A wafer dryer's door hangs on a front plate of 2 mm stainless sheet, which needs a stiffener behind the hinge. x from the hinge axis toward the plate's middle, v up the plate from the hinge's middle.
- Plate: leans back 10°. Its side flange's inner face is at x −16, with a 2 mm bend radius inside; a 300 mm opening is centred on x 166.
- Supporting arm: 16 mm square, x −13 to 3; its level top meets the plate's back at v −124.5.
- Hinge blocks: 9.8 mm tenons at v ±79.6, reaching 12 back from the plate's front.
- Seal tube: 6 mm hole at x −2, v −103.
- Door stop: on the plate's front, x −18 to −13, v ±65.
- Load: 100 N on the open door's edge, 321 from the axis, against a stop pad at 13: 2.5 kN.
- Splashes of water; 300 a year.

Pushing the open door against its stop twists the plate's edge, and 2 mm sheet has little to resist that. A flat bar of 304, 30 × 8, welded behind the hinge leads the twist down into the arm. Stiffness in twist grows with the cube of thickness, so the bar is over 50 times as stiff as the same width of sheet.

- **Width 30:** it nearly fills the 32 mm between flange and opening.
- **Foot sawn at 10°:** the bar leans with the plate, yet stands flat on the level arm for its weld.
- **10 mm tenon holes:** plate and bar together hold each tenon over 10 mm instead of 2. The last 2 mm stand out behind for a weld.
- **Top at v 95:** 10 mm of steel remain beyond the upper hole.
- **2 mm chamfer along one edge:** it clears the plate's bend.

Sawing, drilling and chamfering stock bar is enough for 300 a year.

The part in OpenSCAD (millimetres):

```openscad
// Hinge bar. Welded into the corner behind the front plate, where it backs the door stop, and onto the arm, into which it leads the twist of a door that is pushed against that stop.

$fn = 96;

PILOT_HOLE = 6;
SIDES = [-1, 1];
TILT = 10;  // the plate leans back by this angle
SHEET = 2;
AXIS_Z = 212;
ARM_Z = 73;
ARM_T = 16;
PLATE_W = 368;
FEED_AT = [-168, -103];
HINGE_X = -166;
LEAF_L = 142;
HINGE_BLOCK = 14;
HINGE_GAP = 1.6;
BLOCK_V = LEAF_L / 2 + HINGE_GAP + HINGE_BLOCK / 2;
HINGE_BAR_B = 30;
HINGE_BAR_T = 8;
HINGE_BAR_TOP = 95;
HINGE_BAR_BEVEL = 2;
PLATE_EDGE = -PLATE_W / 2 - HINGE_X;  // seen from the hinge
TENON_HOLE = 10;
eps = 0.01;

foot = (ARM_Z + ARM_T - AXIS_Z + SHEET * sin(TILT)) / cos(TILT);
flange = PLATE_EDGE + SHEET;
bevel = HINGE_BAR_BEVEL;

// An outline (y, z) extruded along X.
module prism_x(corners, start, end) {
    translate([start, 0, 0])
        rotate([90, 0, 90])
            linear_extrude(end - start)
                polygon(corners);
}

// An outline (x, z) extruded along Y.
module prism_y(corners, start, end) {
    translate([0, end, 0])
        rotate([90, 0, 0])
            linear_extrude(end - start)
                polygon(corners);
}

// A hole from the top face down through depth.
module drill(diameter, depth, start) {
    translate([start[0], start[1], -depth - eps])
        cylinder(d = diameter, h = depth + 2 * eps);
}

difference() {
    prism_x([
        [foot, 0],
        [HINGE_BAR_TOP, 0],
        [HINGE_BAR_TOP, -HINGE_BAR_T],
        [foot + HINGE_BAR_T * tan(TILT), -HINGE_BAR_T]
    ], flange, flange + HINGE_BAR_B);

    prism_y([
        [flange - eps, eps],
        [flange + bevel + eps, eps],
        [flange - eps, -bevel - eps]
    ], foot - eps, HINGE_BAR_TOP + eps);

    for (s = SIDES)
        drill(TENON_HOLE, HINGE_BAR_T, [0, s * BLOCK_V]);

    drill(PILOT_HOLE, HINGE_BAR_T, [FEED_AT[0] - HINGE_X, FEED_AT[1]]);
}
```
